This is the hinged cover of a pocket compass, 2,000 a year; it carries a round sighting mirror, 62 mm across and 2 mm thick, centred 36 mm from the hinge axis, with a 9 mm clear spot to look through at 9 mm. It turns on two 5.95 mm shoulders either side of a 46.4 mm wide barrel of 4.2 mm radius, with a 0.3 mm washer at one end, where a 0.3 mm shim and a disc spring squeezed to 0.55 mm lie under the screw's head and press the knuckle inwards with 125 N, and must sink 13 mm screw heads, 2 mm thick, whose outer faces are 9.95 mm from the barrel's ends; friction there is up to 0.17 N m. Shut, it covers a case 67 mm wide that reaches 71.5 mm from the axis and has its top face 4.2 mm above it, and must clear a sight 2.8 mm across and 1.4 high, coned from 0.3 mm up to a 0.6 mm tip, on the centre line at 70 mm, and a button 5.45 mm across and 2.2 high, 27 mm to the right at 59.2 mm, while a thumbnail can still open it outdoors.

Plate and knuckles share one section along the hinge, so the lid is sawn from a 6063-T6 extrusion, milled, blasted and anodised. No casting tool is needed.

The plate is 4 mm thick. A 63 x 2.2 mm pocket sinks the mirror by 0.2 mm, leaves 0.5 mm round its rim for adhesive, and keeps a 1.8 mm floor. A 9 mm hole opens the view through the clear spot.

The knuckles are 10 mm wide and 17 mm across, which leaves 1.8 mm of wall round the 13.4 mm counterbores for the screw heads. They stand 47 mm apart, so barrel and washer fit with 0.3 mm over. The inner face is 4.5 mm from the axis, 0.3 mm clear of the case at the hinge, so the lid lands on its front edge.

A 3 mm groove clears the sight and a 6 mm recess clears the button. A 1.3 mm deep scoop in the front edge takes the thumbnail.

CAD program (CadQuery, mm):

```python
"""Lid, lying open with its mirror side up. The origin is on the hinge axis at mid-width, and +Y runs to the front edge; shut, it is turned half round about X."""

from math import cos, radians, sin, tan
import cadquery as cq

WIDTH, FRONT, HINGE_Y = 67, 35, 36.5
LID_T = 4
LID_CORNER = 3
KNUCKLE_R = 8.5
KNUCKLE_W = 10
KNUCKLE_CHAMFER = 0.7
HINGE_DROP = KNUCKLE_R - LID_T
KNUCKLE_X = WIDTH / 2 - KNUCKLE_W
LID_L = FRONT + HINGE_Y
HINGE_BORE = 6
HEAD_BORE = 13.4
HEAD_DEPTH = 3.2
POCKET_D = 63
MIRROR_Y = 36
PEEP_D = 9
PEEP_Y = 9
SCOOP_R, SCOOP_REACH, SIGHT_GROOVE_W, RECESS_D = 10, 3.4, 3, 6
POCKET_DEPTH = 2.2
SCOOP_DEPTH = 1.3
SIGHT_GROOVE_DEPTH = 2
RECESS_DEPTH = 2.2
RECESS_POINT = 140
LOCK_ANGLE = -40
BUTTON_R = 35.3


def polar(r, angle):
    return r * cos(radians(angle)), r * sin(radians(angle))


BUTTON_AT = polar(BUTTON_R, LOCK_ANGLE)
RECESS_AT = (BUTTON_AT[0], HINGE_Y - BUTTON_AT[1])


def rod(d, z0, z1, at=(0, 0)):
    """An upright cylinder."""
    return cq.Workplane("XY", origin=(*at, z0)).circle(d / 2).extrude(z1 - z0)


face = -HINGE_DROP

# Knuckles, chamfered over their crowns
knuckle = (
    cq.Workplane("YZ", origin=(KNUCKLE_X, 0, 0))
    .moveTo(-KNUCKLE_R, -KNUCKLE_R)
    .lineTo(KNUCKLE_R, -KNUCKLE_R)
    .lineTo(KNUCKLE_R, 0)
    .threePointArc((0, KNUCKLE_R), (-KNUCKLE_R, 0))
    .close()
    .extrude(KNUCKLE_W)
    .faces("<X or >X")
    .edges("not <Z")
    .chamfer(KNUCKLE_CHAMFER)
)
# Round the lower back of the knuckle about the hinge
underside = (
    cq.Workplane("YZ", origin=(KNUCKLE_X, 0, 0))
    .moveTo(-KNUCKLE_R, 0)
    .lineTo(-KNUCKLE_R, -KNUCKLE_R)
    .lineTo(0, -KNUCKLE_R)
    .threePointArc(polar(KNUCKLE_R, 225), (-KNUCKLE_R, 0))
    .close()
    .extrude(KNUCKLE_W)
)
knuckle = knuckle.cut(underside)

# Plate
plate = cq.Workplane("XY", origin=(0, 0, -KNUCKLE_R)).box(
    WIDTH, LID_L, LID_T, centered=(True, False, False)
)
arc_x, arc_y = polar(LID_CORNER, 45)
corner = (  # the cutter's corners
    cq.Workplane("XY", origin=(0, 0, -KNUCKLE_R))
    .moveTo(KNUCKLE_X, 0)
    .lineTo(KNUCKLE_X - LID_CORNER, 0)
    .threePointArc(
        (KNUCKLE_X - LID_CORNER + arc_x, -LID_CORNER + arc_y),
        (KNUCKLE_X, -LID_CORNER),
    )
    .close()
    .extrude(LID_T)
)
lid = (
    plate.union(knuckle)
    .union(knuckle.mirror("YZ"))
    .union(corner)
    .union(corner.mirror("YZ"))
)

bore = (
    cq.Workplane("YZ", origin=(WIDTH / 2, 0, 0))
    .circle(HINGE_BORE / 2)
    .extrude(-(KNUCKLE_W + 1))
    .union(
        cq.Workplane("YZ", origin=(WIDTH / 2, 0, 0))
        .circle(HEAD_BORE / 2)
        .extrude(-HEAD_DEPTH)
    )
)
lid = lid.cut(bore).cut(bore.mirror("YZ"))

# Mirror pocket, peep hole, thumbnail scoop, and room for the sight pin and the button
sight_groove = (
    cq.Workplane("XZ", origin=(0, LID_L, face))
    .slot2D(2 * SIGHT_GROOVE_DEPTH, SIGHT_GROOVE_W, 90)
    .extrude(LID_L - MIRROR_Y)
)
recess_tip = cq.Workplane(
    obj=cq.Solid.makeCone(
        RECESS_D / 2,
        0,
        RECESS_D / 2 / tan(radians(RECESS_POINT / 2)),
        pnt=cq.Vector(*RECESS_AT, face - RECESS_DEPTH),
        dir=cq.Vector(0, 0, -1),
    )
)
lid = (
    lid.cut(rod(POCKET_D, face - POCKET_DEPTH, face, (0, MIRROR_Y)))
    .cut(rod(PEEP_D, -KNUCKLE_R, face, (0, PEEP_Y)))
    .cut(rod(2 * SCOOP_R, face - SCOOP_DEPTH, face, (0, LID_L + SCOOP_R - SCOOP_REACH)))
    .cut(sight_groove)
    .cut(rod(RECESS_D, face - RECESS_DEPTH, face, RECESS_AT))
    .cut(recess_tip)
)

result = lid
```
